A small shaft brings a belt's drive into the reducer of a robot's wrist.

All positions are along the shaft, from the inner end of its bearing housing:

- -7.5 to 0: the reducer's input hub, bore 7.988 mm, to turn with the shaft without play.
- 0 to 5 and 11.5 to 16.5: two ball bearings, 8 x 16 x 5.
- 16.5 to 17.5: a shim of 8.1 bore.
- 17.5 to 26.5: a belt pulley, bore 8.02, with a keyway for a 3 x 3 x 8 key. It must come off for service, and nothing but its fastening may stand beyond it.

Torque peaks at 0.6 N m, at up to 7,300 rpm and in both directions. The belt pulls sideways with about 100 N. Light grease, sealed from water. 3,000 a year.

Both bearings have to stay put while the pulley comes off, so the shaft has a 10 mm collar between them, from 5 to 11.5 mm. One bearing stops on each side of it.

The journals are 8.004 mm. That presses lightly into the bearing rings and gives 0.016 mm of interference in the reducer's hub, which therefore needs no key. The pulley slides on over its key, and an M3 screw in the shaft's end draws it against shim, bearing and collar. The shaft stops 0.3 mm short of the pulley's face so that the screw clamps the pulley and not the shaft.

Stress is low. The belt acts 8 mm beyond the bearing's middle: 100 × 8 / (π × 8³ / 32) = 16 MPa in bending, and 0.6 N m adds 6 MPa of shear. The bearings set the diameter.

42CrMo4 grinds well and stands the press fits. The shaft is turned 33.7 mm long, slotted 1.6 mm deep for the key, tapped, and ground on both journals.

The part in FreeCAD (millimetres):

```python
"""J5 input shaft. Z runs toward the pulley; the inner end of the bearing housing lies at z = 24.5."""

import FreeCAD as App
import Part
from FreeCAD import Vector
from math import radians, tan

JOURNAL_FIT = 0.004
PITCH = {3: 0.5, 4: 0.7, 5: 0.8, 6: 1, 8: 1.25, 12: 1, 16: 1.5}
SHAFT_KEYS = {2: (8, 1.2), 3: (8, 1.6), 5: (12, 3)}
SHOULDER_STEP = 2
END_GAP = 0.3
END_SCREWS = {3: (6, 11, 1), 5: (12, 20, 1.5)}  # length, and diameter and thickness of the captive washer
WRIST_FORK = 27
WRIST_WEB = 6
PULLEY_WIDE = 9
BEARING_688 = (8, 16, 5)
J5_GEAR_AT = -14
WRIST_BELT = 42
INPUT_ENDS = (-8.5, 8)


def turned(profile):
    points = [Vector(r, 0, z) for r, z in profile]
    face = Part.Face(Part.makePolygon(points + points[:1]))
    return face.revolve(Vector(0, 0, 0), Vector(0, 0, 1), 360)


def pilot_of(d, depth):
    """Diameter and depth of the drill that starts a blind tapped hole."""
    return round(d - PITCH[d] + 0.01, 1), depth + 3 * PITCH[d]


def hole_body(d, depth, top):
    pilot, deep = pilot_of(d, depth)
    point = pilot / 2 / tan(radians(70))
    return turned([(0, top + 0.2), (0, top - deep - point), (pilot / 2, top - deep),
                   (pilot / 2, top - depth), (d / 2, top - depth), (d / 2, top + 0.2)])


def key_slot(d, end, size):
    """A key's slot on the +X side of a shaft, under a hub whose outer face lies at end; it runs out through the shaft's end."""
    long, deep = SHAFT_KEYS[size]
    x, r = d / 2 - deep, size / 2
    low = end - (long + 1) / 2 - (long - size) / 2
    high = end + size
    a, b = Vector(x, -r, low), Vector(x, r, low)
    c, e = Vector(x, r, high), Vector(x, -r, high)
    outline = Part.Wire([
        Part.Arc(a, Vector(x, 0, low - r), b).toShape(),
        Part.LineSegment(b, c).toShape(),
        Part.LineSegment(c, e).toShape(),
        Part.LineSegment(e, a).toShape(),
    ])
    return Part.Face(outline).extrude(Vector(size, 0, 0))


def pulley_shaft(start, z0, z1, size=3, edge=0.3):
    """Its bearings, which end at z0 and z1, stop on the collar between them; gear and pulley stop on the bearings."""
    (d, _, wide), end = BEARING_688, WRIST_BELT + PULLEY_WIDE
    journal, collar = (d + JOURNAL_FIT) / 2, (d + SHOULDER_STEP) / 2
    low, high, top = z0 + wide, z1 - wide, end - END_GAP
    shaft = turned([
        (0, start), (journal - edge, start), (journal, start + edge),
        (journal, low), (collar - edge, low), (collar, low + edge),
        (collar, high - edge), (collar - edge, high), (journal, high),
        (journal, top - edge), (journal - edge, top), (0, top),
    ])
    # the slot for the hub's key and the thread for its end screw
    shaft = shaft.cut(key_slot(d, end, size))
    shaft = shaft.cut(hole_body(size, END_SCREWS[size][0], top))
    return shaft.removeSplitter()


result = pulley_shaft(3 - J5_GEAR_AT, *(WRIST_FORK + WRIST_WEB + z for z in INPUT_ENDS))
Part.show(result)
```
